The eye of a toy robot is a stack of round pieces on one axle. This one is the grey ring seen between a white cup and a blue lens.

Measured from the cup's hub face:
- Behind: the cup's hub is a flat 7 mm across. Its rim surrounds this piece with an inside diameter of 20.4 mm.
- Through the middle: a cross axle, 4.7 mm across with 1.86 mm arms, that ends 5.2 mm out.
- In front: a lens 15.6 mm wide with a 7 mm hub, which needs 3 mm of that axle.
- A hand may push on the lens with 10 N along the axle.
- The visible edge should look dished.

Two per robot make 100,000 a year. It is fitted by hand and comes off again.

The axle leaves 5.2 − 3 = 2.2 mm for this piece, so it is 2.0 mm thick at the hub. That hub is a 7 mm column between the cup's hub and the lens's. A push on the lens goes straight through it and does not bend the dish.

The outside diameter is 20 mm, with 0.2 mm all round inside the cup's rim. From the hub the face curves down to a 1 mm edge. The back is hollowed to follow it, which keeps the wall near 1.3 mm and avoids sink marks on the face.

The cross hole is 4.82 mm across and clears the axle. Two nibs 4.62 mm apart hold it, so it can be pulled off again.

It is injection moulded in ABS, which gives a clean coloured surface and needs no slides here.

CAD program (build123d, mm):

```python
"""Small dish."""

from functools import cache
from build123d import *

GRID = 8
CROSS_D = 4.82
CROSS_W = 1.9
NIB_SPAN = 4.62
NIB_W = 0.6
NIB_L = 1.2
WALL = 1.3
SMALL_DISH = (20, 2)
CUT = Mode.SUBTRACT


@cache
def turned(*profile):
    """A body of revolution about z from (radius, z) points."""
    with BuildPart() as body:
        with BuildSketch(Plane.XZ):
            Polygon(*profile, align=None)
        revolve(axis=Axis.Z)
    return body.part


@cache
def cross(across, arm, length):
    """The cross of an axle or of its hole, centred on z."""
    with BuildPart() as body:
        with BuildSketch():
            Rectangle(across + 1, arm)
            Rectangle(arm, across + 1)
            Circle(across / 2, mode=Mode.INTERSECT)
        extrude(amount=length / 2, both=True)
    return body.part


@cache
def nibs():
    """Two short ramped nibs on the x axis, centred on z."""
    r, end = NIB_SPAN / 2, NIB_L / 2
    with BuildPart() as body:
        add(turned((r, -end), (r + 0.2, -end - 1), (r + 0.2, end + 1), (r, end)))
        Box(GRID, NIB_W, GRID, mode=Mode.INTERSECT)
    return body.part


@cache
def cross_hole(length=GRID, grips=(0,)):
    """A cross hole, centred on z, with a pair of nibs at each height in grips."""
    with BuildPart() as body:
        add(cross(CROSS_D, CROSS_W, length))
        with Locations(*[(0, 0, z) for z in grips]):
            add(nibs(), mode=CUT)
    return body.part


@cache
def dish(d, rise, hub):
    """Its rim lies on z = 0 and its crown toward +z; the hub reaches down to z = hub."""
    with BuildPart() as body:
        with BuildSketch(Plane.XZ):
            with BuildLine():
                Polyline((3.5, rise - WALL), (3.45, hub), (0, hub), (0, rise), (3.5, rise))
                RadiusArc((3.5, rise), (d / 2, 1), d)
                Polyline((d / 2, 1), (d / 2, 0), (d / 2 - WALL, 0))
                RadiusArc((d / 2 - WALL, 0), (3.5, rise - WALL), -d)
            make_face()
        revolve(axis=Axis.Z)
        add(cross_hole(3 * GRID, ((hub + rise) / 2,)), mode=CUT)
    return body.part


result = dish(*SMALL_DISH, 0)
```
